- Turns with a joint motor's rotor, carries its angle magnet and drives a second magnet wheel.
- Wheel: 40 teeth, module 0.7, 20°, on a centre 24.0 away, its teeth at z 37 to 39.5. It must make seven turns to the rotor's ten.
- Rotor hub: 15 across, end face at z 37. It is open there with a 15-tooth internal spline, module 0.5, 20°, profile shift 0.55 modules, 6.9 inside and 8.2 at the roots. The shaft in it ends at z 32.6.
- Magnet: 6 across, 2 thick, on the axis, facing the rear, top at z 41. The sensor board is at z 44.5.
- Up to 1,800 rpm, almost no torque, dry.
- Magnet and hub are glued.
- 1,500 a year.

Seven turns to ten with a 40-tooth wheel makes this a 28-tooth gear. It carries no real load, so PA6 will do, and it takes the glue. One moulding gives teeth, magnet pocket and spline together. Cut from bar, those would be three operations on a 21 mm part.

The teeth are 2.5 wide and thinned by 0.05. Plain centres would be 23.8, so the 24.0 given leaves 0.2 for the nylon to swell.

A 9 mm boss rises to 4 above the hub's face. Its pocket is 6.12 by 2, which puts the magnet's top at z 41.

Below, a splined plug 4.2 long enters the hub with room for glue, and stops 0.2 above the shaft. Its form keeps the gear from slipping round in the hub, but does not set the angle: the plug goes in 15 ways, with 0.8° of room either way, and the round magnet fits its pocket at any angle. So the sensor's zero must be taken and stored once the glue has set, before the motor is run by it. A 4.6 hole down the middle cores out the thick part.

The model, in build123d:

```python
"""Encoder pinion. Its z = 0 is the rotor hub's end face, z 37 in the brief; +z points to the rear."""

from math import acos, cos, degrees, pi, radians, sin, tan
from build123d import *

MODULE, PRESSURE_ANGLE = 0.5, 20
SUN_TEETH = 15
SUN_SHIFT = 0.55
THINNING = 0.012  # only gear_outline's default: teeth and plug each pass their own
SPLINE_D = 8.2
ENCODER_MODULE = 0.7
PINION_TEETH = 28
ENCODER_THINNING = 0.05
ENCODER_W = 2.5
ENCODER_BOSS_D = 9
PINION_H = 4
ENCODER_MAGNET = (6, 2)
ENCODER_CORE_D = 4.6
PLUG_L = 4.2
MOULD_BOND = 0.12
BOSS_FILLET = 0.6


def polar(r, angle):
    return r * cos(radians(angle)), r * sin(radians(angle))


def around(count, start=0):
    return [start + 360 * k / count for k in range(count)]


UP = (Align.CENTER, Align.CENTER, Align.MIN)


def gear_outline(module, teeth, shift=0.0, thinning=THINNING, tip=None, root=None):
    """Involute spur teeth with rounded roots, the first one on +x."""
    pitch, alpha = module * teeth / 2, radians(PRESSURE_ANGLE)
    base, tip, root = pitch * cos(alpha), tip or pitch + module * (1 + shift), root or pitch - module * (1.25 - shift)
    foot = root + 0.2 * module

    def half_angle(r):
        roll = acos(min(base / r, 1))
        return degrees((module * (pi / 2 + 2 * shift * tan(alpha)) - thinning) / (2 * pitch) + tan(alpha) - alpha - tan(roll) + roll)

    radii = [foot + (tip - foot) * k / 6 for k in range(7)]
    rising, falling = [polar(r, -half_angle(r)) for r in radii], [polar(r, half_angle(r)) for r in radii[::-1]]
    with BuildLine() as tooth:
        Spline(*rising)
        ThreePointArc(rising[-1], (tip, 0), falling[0])
        Spline(*falling)
        ThreePointArc(falling[-1], polar(root, 180 / teeth), polar(foot, 360 / teeth - half_angle(foot)))
    with BuildSketch() as outline:
        make_face([edge.rotate(Axis.Z, a) for a in around(teeth) for edge in tooth.edges()])
    return outline.sketch


def encoder_gear(teeth, height, magnet):
    """Teeth, and a boss with the pocket for a magnet."""
    with BuildPart() as gear:
        extrude(gear_outline(ENCODER_MODULE, teeth, thinning=ENCODER_THINNING), amount=ENCODER_W, dir=(0, 0, 1))
        Cylinder(ENCODER_BOSS_D / 2, height, align=UP)
        fillet(gear.faces().filter_by(Plane.XY).sort_by(Axis.Z)[1].inner_wires().edges(), BOSS_FILLET)
        with Locations((0, 0, height)):
            Hole((magnet[0] + MOULD_BOND) / 2, magnet[1])
    return gear.part


with BuildPart() as pinion:
    add(encoder_gear(PINION_TEETH, PINION_H, ENCODER_MAGNET))
    extrude(gear_outline(MODULE, SUN_TEETH, SUN_SHIFT, MOULD_BOND, tip=(SPLINE_D - MOULD_BOND) / 2), amount=PLUG_L, dir=(0, 0, -1))
    Hole(ENCODER_CORE_D / 2)

result = pinion.part
```
